The steering arm of a 1/5 scale petrol car's servo: it turns the servo's rotation into the pull of a link. The owner fits it, in whichever tooth position suits the car.

- Servo shaft: 15-tooth spline, 7.9 mm over the teeth and 6.9 mm at the roots, standing 5.9 mm above the case. It ends in an M3 thread.
- Retaining screw: M3 x 5 mm with a pan head 5.6 mm across; it should engage about 3 mm of thread.
- Link positions from the shaft's axis: M4 at 33 mm and M3 at 26.5 mm. Two lighter M2 positions at 18.5 and 11 mm.
- Load: 5.9 N m at stall, which is 180 N at the outermost position, in both directions.
- No play on the spline; it must come off again by hand tools.
- Mud, spray, petrol, knocks from stones.
- 20,000 a year, packed loose with the servo.

The stall load bends the arm in its own plane, so width counts most. The outline runs in two long curves from a 15.2 mm hub, through a waist of about 8.6 mm, to a 9.4 mm tip. Near the inner holes the arm is 9 to 11 mm wide and at least 3.3 mm thick, and 180 N gives about 65 MPa. Glass-filled nylon carries that, stands petrol, and moulds with the spline already formed.

The socket is 5 mm deep and takes most of the standing spline. Torque puts 5.9 / 0.0037 = 1,600 N on the 15 teeth, or about 47 MPa. The socket is moulded 0.04 mm under the spline's size, so it pushes on without play.

Above the socket is a 3 mm floor. The screw's head sinks 1.6 mm into it, which leaves 3.6 mm of the screw below, enough for 3 mm of thread past the shaft's countersink.

A raised web, 4 mm thick, runs along the middle and swells into the conical hub. The tip is lower, at 3.3 mm, round the two larger holes. The mould parts at the flat face.

The model, in build123d:

```python
"""Horn."""

import math
from functools import cache
from build123d import *

DRAFT = 0.5
SHUT_DRAFT = 3  # where the mould's halves close on each other
SPLINE_TEETH, SPLINE_D, SPLINE_ROOT_D = 15, 7.9, 6.9  # 8 mm, 15-tooth spline of 1/5 scale servos
HORN_THREAD = 3
HORN_HUB_D, HORN_HUB_TOP_D, HORN_H, HORN_SOCKET = 15.2, 11, 8, 5
HORN_REACH, HORN_TIP_D, HORN_WAIST_R = 33, 9.4, 85
HORN_T, HORN_EDGE_R, HORN_WEB_T, HORN_WEB_W, HORN_WEB_INSET, HORN_FLANK_R, HORN_PAD_L = 3.3, 0.5, 4, 5.6, 0.6, 20, 11
HORN_POCKET_X, HORN_POCKET_L, HORN_POCKET_W, HORN_POCKET_END_R, HORN_POCKET_DEPTH = 14.6, 13.6, 4, 1.2, 0.4
HORN_BLEND_AT, HORN_BLEND_R, HORN_BLEND_H = (4.8, 4.1), 3.8, 1.3
HORN_GRIP = 0.04  # the socket is this much smaller than the spline: a push fit
HORN_HOLES = {11: 2.3, 18.5: 2.3, 26.5: 3.2, HORN_REACH: 4.2}
HORN_SCREW_SINK = 1.6
ON_FLOOR = (Align.CENTER, Align.CENTER, Align.MIN)
CUT = Mode.SUBTRACT


def up(z):
    return Plane.XY.offset(z)


def down(z):
    return Plane((0, 0, z), x_dir=(1, 0, 0), z_dir=(0, 0, -1))


def polar(radius, degrees):
    return radius * math.cos(math.radians(degrees)), radius * math.sin(math.radians(degrees))


def cone(d0, z0, d1, z1, mode=Mode.ADD):
    """A cone or cylinder about the current locations, d0 across at z0 and d1 at z1."""
    (z0, d0), (z1, d1) = sorted([(z0, d0), (z1, d1)])
    with Locations((0, 0, z0)):
        if abs(d0 - d1) < 1e-9:
            Cylinder(d0 / 2, z1 - z0, align=ON_FLOOR, mode=mode)
        else:
            Cone(d0 / 2, d1 / 2, z1 - z0, align=ON_FLOOR, mode=mode)


def rod(d, z0, z1, mode=Mode.ADD):
    cone(d, z0, d, z1, mode)


def peg(d, z0, z1, mode=Mode.ADD, angle=DRAFT):
    """A moulded boss or cored hole, d across at z0 and narrowing toward z1."""
    cone(d, z0, d - 2 * abs(z1 - z0) * math.tan(math.radians(angle)), z1, mode)


def drafted(outline, z0, z1, mode=Mode.ADD, angle=DRAFT, end_r=0.0):
    """An outline, true at z0, drawn out to z1 and narrowing by the draft; end_r rounds the edges at z1."""
    with BuildPart() as prism:
        extrude(up(z0) * outline, amount=abs(z1 - z0), dir=(0, 0, z1 - z0))
        draft(prism.faces().filter_by(Plane.XY, reverse=True), up(z0) if z1 > z0 else down(z0), angle)
        if end_r:
            fillet(prism.edges().group_by(Axis.Z)[-1 if z1 > z0 else 0], end_r)
    add(prism.part, mode=mode)


def ring_of(tooth, teeth):
    """The face inside one tooth's edges, repeated all round."""
    return Face(Wire([edge.rotate(Axis.Z, k * 360 / teeth) for k in range(teeth) for edge in tooth.edges()]))


def toothed(teeth, inner_r, inner_half, outer_r, outer_half):
    """Straight-flanked teeth between two circles, one on +x; the halves are angles."""
    with BuildLine() as tooth:
        Line(polar(inner_r, -inner_half), polar(outer_r, -outer_half))
        ThreePointArc(polar(outer_r, -outer_half), (outer_r, 0), polar(outer_r, outer_half))
        Line(polar(outer_r, outer_half), polar(inner_r, inner_half))
        ThreePointArc(polar(inner_r, inner_half), polar(inner_r, 180 / teeth), polar(inner_r, 360 / teeth - inner_half))
    return ring_of(tooth, teeth)


def spline_outline(play=0.0):
    return toothed(SPLINE_TEETH, (SPLINE_ROOT_D + play) / 2, 9.5, (SPLINE_D + play) / 2, 3)


@cache
def make_horn():
    # It is drawn socket up: z = 0 is the face that the screw enters.
    hub, tip, far = HORN_HUB_D / 2, HORN_TIP_D / 2, HORN_WAIST_R
    x = ((far + hub) ** 2 - (far + tip) ** 2 + HORN_REACH**2) / (2 * HORN_REACH)
    centre, end = Vector(x, math.sqrt((far + hub) ** 2 - x**2)), Vector(HORN_REACH, 0)
    on_hub, on_tip = centre.normalized() * hub, end + (centre - end).normalized() * tip
    with BuildSketch() as outline:
        with BuildLine():
            ThreePointArc(on_hub, (-hub, 0), (on_hub.X, -on_hub.Y))
            ThreePointArc(on_tip, (HORN_REACH + tip, 0), (on_tip.X, -on_tip.Y))
            for j in (-1, 1):
                ThreePointArc((on_hub.X, j * on_hub.Y), (x, j * (centre.Y - far)), (on_tip.X, j * on_tip.Y))
        make_face()
    with BuildPart() as horn:
        drafted(outline.sketch, 0, HORN_T, angle=2 * DRAFT, end_r=HORN_EDGE_R)
        # Raised web, hollowed at the flanks and round the tip, with its long pocket
        with BuildSketch(up(HORN_T)) as web:
            add(offset(outline.sketch, -HORN_WEB_INSET, mode=Mode.PRIVATE))
            with Locations(*[(HORN_REACH / 2, j * (HORN_FLANK_R + HORN_WEB_W / 2)) for j in (-1, 1)]):
                Circle(HORN_FLANK_R, mode=CUT)
            with Locations((HORN_REACH, 0)):
                SlotOverall(2 * HORN_PAD_L, HORN_TIP_D + 0.6, mode=CUT)
        extrude(amount=HORN_WEB_T - HORN_T)
        # On each side of the pocket the web swells up into the hub
        with BuildPart():
            ball_r = (HORN_BLEND_R**2 + HORN_BLEND_H**2) / (2 * HORN_BLEND_H)
            with Locations(*[(HORN_BLEND_AT[0], j * HORN_BLEND_AT[1], HORN_WEB_T + HORN_BLEND_H - ball_r) for j in (-1, 1)]):
                Sphere(ball_r, rotation=(90, 0, 90))
            extrude(offset(web.sketch, -0.1, mode=Mode.PRIVATE), amount=HORN_H, mode=Mode.INTERSECT)
        with BuildSketch(up(HORN_WEB_T).shift_origin((HORN_POCKET_X, 0, HORN_WEB_T))):
            r, straight = HORN_POCKET_END_R, HORN_POCKET_L / 2 - HORN_POCKET_END_R
            with BuildLine():
                for j in (-1, 1):
                    ThreePointArc((j * straight, r), (j * (straight + r), 0), (j * straight, -r))
                    ThreePointArc((-straight, j * r), (0, j * HORN_POCKET_W / 2), (straight, j * r))
            make_face()
        extrude(amount=-HORN_POCKET_DEPTH, mode=CUT)
        # Conical hub with the spline socket
        cone(HORN_HUB_D - 2 * HORN_WEB_INSET, HORN_WEB_T, HORN_HUB_TOP_D, HORN_H)
        fillet(horn.edges().group_by(Axis.Z)[-1], HORN_EDGE_R)
        extrude(up(HORN_H - HORN_SOCKET) * spline_outline(-HORN_GRIP), amount=HORN_SOCKET, mode=CUT)
        cone(SPLINE_ROOT_D + 0.7, HORN_H, SPLINE_ROOT_D - 0.1, HORN_H - 0.4, CUT)
        rod(HORN_THREAD + 0.4, 0, HORN_H, CUT)
        peg(2 * HORN_THREAD + 0.4, 0, HORN_SCREW_SINK, CUT, angle=SHUT_DRAFT)  # for the screw's head
        for at, d in HORN_HOLES.items():
            with Locations((at, 0)):
                peg(d + 0.07, HORN_WEB_T, 0, CUT)
    return horn.part


result = make_horn()
```
